Two small lamps hang under the wire frame at the bow of a model submarine. Design what holds each one; we need 240 a year.

The frame is nickel silver wire, 1.5 mm thick, and runs straight fore and aft here. Take its centre line as the datum. The lamp's axis is parallel to it, 6.5 mm below. The lamp's body is 5.5 mm across and has a 1.6 mm hole straight through it from top to bottom. Inside, two leads pass either side of whatever goes through that hole.

The frame enters the bow 17 mm behind the hole, so there is room in that direction. A lamp weighs about 3 g. It must keep pointing ahead after knocks from hands, and it lives in pool water.

A 3 g lamp needs hardly any strength, but it must not turn or slip. One bent wire does that, soldered to the frame and glued into the lamp. I use 1.5 mm nickel silver, the same as the frame, so the two solder easily and look alike.

One leg lies under the frame, its centre 1.5 mm below the frame's, so the wires touch along a straight lap of 6 mm. The other leg goes down through the lamp and ends flush with its underside, 9.25 mm below the datum. Held at both walls, the lamp can't tilt. It could still swing about the round leg or slide off it, so after soldering I glue the leg into both walls with slow epoxy. The hole leaves 0.05 mm all round for the glue, which must close it fully at top and bottom, to keep water from the leads.

The bend has little room. The upper leg's centre lies 2.25 mm above the top of the lamp, and the wire must be straight before it enters the hole. A 2 mm radius just fits.

The part in build123d (millimetres):

```python
"""Lamp bracket. One leg is soldered along the frame, the other passes right through the lamp. Its origin is on the frame's centre line."""

from math import radians, tan
from build123d import *

FRAME_WIRE = 1.5
LAMP_BODY_D = 5.5
LAMP_DROP = 6.5
BRACKET_LAP = 6
BRACKET_BEND = 2


def bent_wire(corners, radii):
    """The centre line of a wire that is bent at each corner to its radius."""
    points = [Vector(*corner) for corner in corners]
    with BuildLine() as path:
        start = points[0]
        for before, corner, after, radius in zip(points, points[1:], points[2:], radii):
            way_in, way_out = (corner - before).normalized(), (after - corner).normalized()
            setback = radius * tan(radians(way_in.get_angle(way_out)) / 2)
            if (corner - way_in * setback - start).length > 0.001:
                Line(start, corner - way_in * setback)
            TangentArc(corner - way_in * setback, start := corner + way_out * setback, tangent=way_in)
        Line(start, points[-1])
    return path.wire()


def wire_section(path, d, bore=0):
    with BuildSketch(Plane(path @ 0, z_dir=path % 0)) as section:
        Circle(d / 2)
        if bore:
            Circle(bore / 2, mode=Mode.SUBTRACT)
    return section.sketch


LAMP_BRACKET = [(-BRACKET_BEND - BRACKET_LAP, 0, -FRAME_WIRE), (0, 0, -FRAME_WIRE), (0, 0, -LAMP_DROP - LAMP_BODY_D / 2)], [BRACKET_BEND]

path = bent_wire(*LAMP_BRACKET)
with BuildPart() as bracket:
    sweep(wire_section(path, FRAME_WIRE), path)

result = bracket.part
```
